Please hold an SMA antenna socket beside each rear arm of a quadcopter, upright and clear of the propeller.

Your part hangs under a 3 mm plate. Take as datum the M3 screw that comes down through it and ends 8.5 mm below its underside. Around the screw, a press nut of 6.3 mm diameter stands 1.5 mm proud of that underside. The plate's edges are straight there, 7.6 mm to either side of the screw. Outward along the arm the plate ends 6.4 mm past the screw, with its corners rounded to 3 mm. The socket needs a 6.5 mm hole and has an 8 mm hexagon below; its nut, on top, must clear the plate's edge. Tightening that nut twists your part with about 0.5 N m.

It must bear 60 °C in a parked car. 300 a year.

One screw alone would let the mount swing when the socket is tightened. A lip, 3 mm thick and 2 mm high, therefore runs along the plate's far edge with 0.1 mm of room. At half the 11.5 mm width, 0.5 N m presses on it with 87 N. Outward, though, the plate's straight edge ends 3.4 mm from the screw, and on one of the two arms tightening presses the lip on that side: there it bears 147 N.

The socket sits 14 mm from the screw, so its nut stays clear of the near edge. An 8.2 mm hexagonal pocket keeps the socket from turning.

The body is 7 mm thick. A recess on top takes the press nut, and a well of 8.4 mm below takes a lock nut with its driver. Between them 2.4 mm of print is clamped, and the 8.5 mm of screw just passes the lock nut.

PETG suits the heat. It is printed with the underside on the bed, which leaves supports only in the well and the hexagon.

CAD program (build123d, mm):

```python
"""Antenna mount."""

from build123d import *

PRINTED_CLEAR = 3.4
CLINCH_D = 6.3
CLINCH_H = 1.5
SLIP = 0.1
DECK_FINGER_HALF = 7.6
MOUNT_REACH = 14
MOUNT_W = 11.5
MOUNT_H = 7
SMA_HOLE, SMA_HEX, SMA_HEX_H = 6.5, 8.2, 3
MOUNT_WELL, MOUNT_WELL_H = 8.4, 3  # takes a 5.5 mm nut driver
LIP_W, LIP_H = 3, 2  # a lip along the main plate's far edge keeps the mount from turning

lip = DECK_FINGER_HALF + SLIP
with BuildPart() as mount:
    with BuildSketch(), Locations((MOUNT_REACH, 0)):
        Circle(MOUNT_W / 2)
        Rectangle(MOUNT_REACH + lip + LIP_W, MOUNT_W, align=(Align.MAX, Align.CENTER))
    extrude(amount=-MOUNT_H)
    with BuildSketch(), Locations((-lip, 0)):
        Rectangle(LIP_W, MOUNT_W, align=(Align.MAX, Align.CENTER))
    extrude(amount=LIP_H)
    chamfer(mount.edges().group_by(Axis.X)[0].sort_by(Axis.Z)[0], LIP_W)
    CounterBoreHole(PRINTED_CLEAR / 2, CLINCH_D / 2 + 2 * SLIP, CLINCH_H + SLIP)
    with Locations((MOUNT_REACH, 0)):
        Hole(SMA_HOLE / 2)
    with BuildSketch(Plane.XY.offset(-MOUNT_H)):
        Circle(MOUNT_WELL / 2)
    extrude(amount=MOUNT_WELL_H, mode=Mode.SUBTRACT)
    with BuildSketch(Plane.XY.offset(-MOUNT_H)), Locations((MOUNT_REACH, 0)):
        RegularPolygon(SMA_HEX / 2, 6, major_radius=False)
    extrude(amount=SMA_HEX_H, mode=Mode.SUBTRACT)

result = mount.part
```
